Behind a machine's 380 V inlet socket is a small closed room for its terminals. This part shuts that room from behind and lets the supply cable out towards the cabinets.

Datum: the middle of the rear frame.
- The frame is 150 × 116 mm, flat, with a window of 104 × 64 mm through which the socket is wired.
- It has M4 threads on a 124 × 84 mm rectangle.
- Cable gland: M32 × 1.5, with a locknut 35 mm across flats on the inside. The nut must clear the window's edge.
- The cable is up to 21 mm thick and is clamped in the gland. It is fixed in place and hardly pulls.
- Grinding dust must stay out. The cover comes off only with a tool.
- Volume: 100 a year.

Nothing pulls hard on this cover, so a flat 2 mm sheet of S235 is stiff enough. It is laser-cut and powder-coated.

At 140 × 100 mm it overlaps the window by 18 mm all round. That gives a broad band to bed in sealant against dust, and stays inside the frame. Four 4.5 mm holes match the frame's threads.

The gland's hole is 32.5 mm, 25 mm to one side of the middle and 8 mm down. The locknut reaches 20.2 mm from its centre over the corners, and the toothed washer under it, at most 45 mm across, reaches 22.5 mm, so they clear the window by 4.5 mm at the side and 1.5 mm below. The cover, with gland and nut already tightened, can therefore go on after the socket is wired.

Powder and sealant part the cover from the frame, which is welded to the earthed inlet box, so with plain screws and nut a loose 380 V core could make the cover and its brass gland live. M4 toothed washers under the four screw heads and an M32 one under the locknut therefore bite through the powder. The M32 one is at most 1.5 mm thick: with the 2 mm sheet and the 5 mm nut it takes up 8.5 mm of the gland's 9 mm thread.

The screws go in without threadlocker, and the bed of sealant is kept off their threads, since either could insulate them; the teeth keep them from working loose. Sealant round the tightened heads shuts the gaps between the teeth against dust. The frame's designer is asked to keep its four M4 threads free of powder.

The part in build123d (millimetres):

```python
"""Inlet cover. Shuts the live room, bedded in sealant, and carries the supply cable's gland.
The origin is the middle of the frame's rear face; +z points out of the room and +y down"""

from build123d import *

UP = Location()
CUT = Mode.SUBTRACT
CLEAR = {3: 3.4, 4: 4.5, 5: 5.5, 6: 6.6, 8: 9, 10: 11, 12: 13.5, 16: 18}
SHEET = 2
INLET_COVER = (140, 100)


def listed(at):
    return list(at) if isinstance(at, (list, tuple)) else [at]


def corners(dx, dy, at=UP):
    return [at * Pos(i * dx / 2, j * dy / 2, 0) for i in (-1, 1) for j in (-1, 1)]


def raised(places, height):
    return [p * Pos(0, 0, height) for p in listed(places)]


def placed(shape, at, mode):
    with Locations(*listed(at)):
        add(shape, mode=mode)


def rod(d, z0, z1, at=UP, mode=Mode.ADD):
    with Locations(*raised(at, (z0 + z1) / 2)):
        Cylinder(d / 2, abs(z1 - z0), mode=mode)


def prism(sketch, z0, z1, at=UP, mode=Mode.ADD):
    with BuildPart() as solid:
        extrude(Pos(0, 0, z0) * sketch, amount=z1 - z0, dir=(0, 0, 1))
    placed(solid.part, at, mode)


def drilled(places, d, depth):
    rod(d, -depth, 0, places, CUT)


def outline(*points):
    """A polygon; a corner given as (x, y, radius) is rounded."""
    if sum(a[0] * b[1] - a[1] * b[0] for a, b in zip(points, points[1:] + points[:1])) < 0:
        points = points[::-1]
    with BuildSketch() as sketch:
        Polygon(*[p[:2] for p in points], align=None)
        for x, y, radius in [p for p in points if len(p) > 2 and p[2]]:
            fillet(sketch.vertices().sort_by_distance((x, y, 0))[0], radius)
    return sketch.sketch


def oblong(x0, x1, y0, y1, radius=0):
    return outline((x0, y0, radius), (x1, y0, radius), (x1, y1, radius), (x0, y1, radius))


def centred(w, h, radius=0):
    return oblong(-w / 2, w / 2, -h / 2, h / 2, radius)


INLET_COVER_SCREWS, INLET_GLAND = corners(INLET_COVER[0] - 16, INLET_COVER[1] - 16), Pos(-25, 8, SHEET)

with BuildPart() as cover:
    prism(centred(*INLET_COVER, 6), 0, SHEET)
    rod(CLEAR[4], 0, SHEET, INLET_COVER_SCREWS, CUT)  # toothed washers here and under the gland's nut earth the cover through its powder
    drilled(INLET_GLAND, 32.5, SHEET)

result = cover.part
```
